A robot's arm swings out sideways on this pin, and a sensor reads the angle from its rear end. Two per robot, 4 a year.

Datum: the front face of the front torso plate; distances run rearward along the pin.
- Front plate, nylon, from 0 to 6 mm. Rear plate, nylon, from 84 to 92. Both are reamed to 8 mm, and the pin turns in them.
- Between them is the arm's housing, also reamed to 8 mm. The pin must turn with it. The housing has a 3 mm hole for a 20 mm spring pin, crosswise and level, at 45 mm.
- The sensor's face is at 92 mm. Its 4 mm shaft reaches 9 mm forward into the pin, with a flat that leaves 3.2 mm. It must turn without slack, yet come out for service. A hole in the rear plate gives access from above, at 87 mm.

The pin goes in from the front. Each plate loads it with up to 280 N. Dry rooms.

The pin carries the arm and passes its angle on, so it must be straight, hard-wearing against nylon, and locked to both housing and sensor. I turn it from free-cutting steel, then drill, ream, tap and blacken it.

The shank is 7.9 mm, for 0.1 mm of play in the reamed bores. A head of 13 × 3 mm stops it at the front plate. It is 91.5 mm long under the head, so its tip stays 0.5 mm clear of the sensor.

A socket reamed to 4.03 mm, 10 mm deep, takes the sensor's shaft. An M2.5 set screw from above presses on the flat and removes the slack. The wall there is 1.9 mm, about four turns of thread. A slimmer pin would hold fewer.

The socket also weakens the section that carries the shear, at the rear plate: 280 N / 36 mm² = 8 MPa. A 3 mm cross hole at mid-length, square to the set screw, takes the spring pin that ties shank and housing together.

The model, in build123d:

```python
"""Shoulder pin. z = 0 is under the head, on the front plate's front face; -z points rearward and +y up."""

from build123d import *

X, Y, Z, O = Vector(1, 0, 0), Vector(0, 1, 0), Vector(0, 0, 1), Vector(0, 0, 0)
ADD = Mode.ADD
CUT = Mode.SUBTRACT
LEAD_IN = 0.5
POT_SHAFT = 4
POT_REACH = 9


def frame(origin=O, z=Z, x=None):
    return Plane(origin=origin, z_dir=z) if x is None else Plane(origin=origin, x_dir=x, z_dir=z)


def both(v):
    return (-v, v)


def rounds(d, way, span, spots=(O,), mode=ADD):
    """A cylinder at each spot; span is measured from the spot along way."""
    with Locations(*[frame(Vector(p) + way * (sum(span) / 2), way).location for p in spots]):
        Cylinder(d / 2, abs(span[1] - span[0]), mode=mode)


def holes(d, way, span, spots=(O,)):
    rounds(d, way, span, spots, CUT)


def turned(profile, way=Z, spots=(O,), mode=ADD):
    """A profile of (radius, height) revolved about way, at each spot."""
    with BuildPart() as form:
        with BuildSketch(Plane.XZ):
            Polygon(*profile, align=None)
        revolve(axis=Axis.Z)
    with Locations(*[frame(p, way).location for p in spots]):
        add(form.part, mode=mode)


def blind_reamed(d, deep, way, at):
    """A reamed hole over its drilled pilot, which goes 1 mm further and ends in the drill's point."""
    r = round(d - 0.2, 1) / 2
    turned([(0, 0), (d / 2, 0), (d / 2, deep), (r, deep), (r, deep + 1), (0, deep + 1 + 0.6 * r)], way, [at], CUT)


PLATE_Y, PLATE_T = 39, 6  # the torso plates' inner faces
PIVOT_D, PIVOT_PIN, PIVOT_HEAD, PIVOT_HEAD_T, PIVOT_SOCKET = 8, 7.9, 13, 3, POT_SHAFT + 0.03
CROSS_PIN = 3
POT_PAD = 2
POT_SET, POT_SET_AT, PIVOT_SHORT = 2.5, 5, 0.5  # the set screw on a potentiometer's flat, and how far it and the pin's tip lie from that one's face
PLATE_FACE = PLATE_Y + PLATE_T
length = 2 * PLATE_FACE + POT_PAD - PIVOT_SHORT
cross = PLATE_FACE

r, top = PIVOT_PIN / 2, PIVOT_HEAD_T
with BuildPart() as pin:
    turned([(0, top), (PIVOT_HEAD / 2 - LEAD_IN, top), (PIVOT_HEAD / 2, top - LEAD_IN), (PIVOT_HEAD / 2, 0), (r, 0), (r, LEAD_IN - length), (r - LEAD_IN, -length), (0, -length)])
    blind_reamed(PIVOT_SOCKET, POT_REACH + 1, Z, -Z * length)
    holes(CROSS_PIN, X, both(PIVOT_D), [-Z * cross])
    holes(POT_SET, Y, (0, PIVOT_D), [Z * (POT_SET_AT - PIVOT_SHORT - length)])

result = pin.part
```
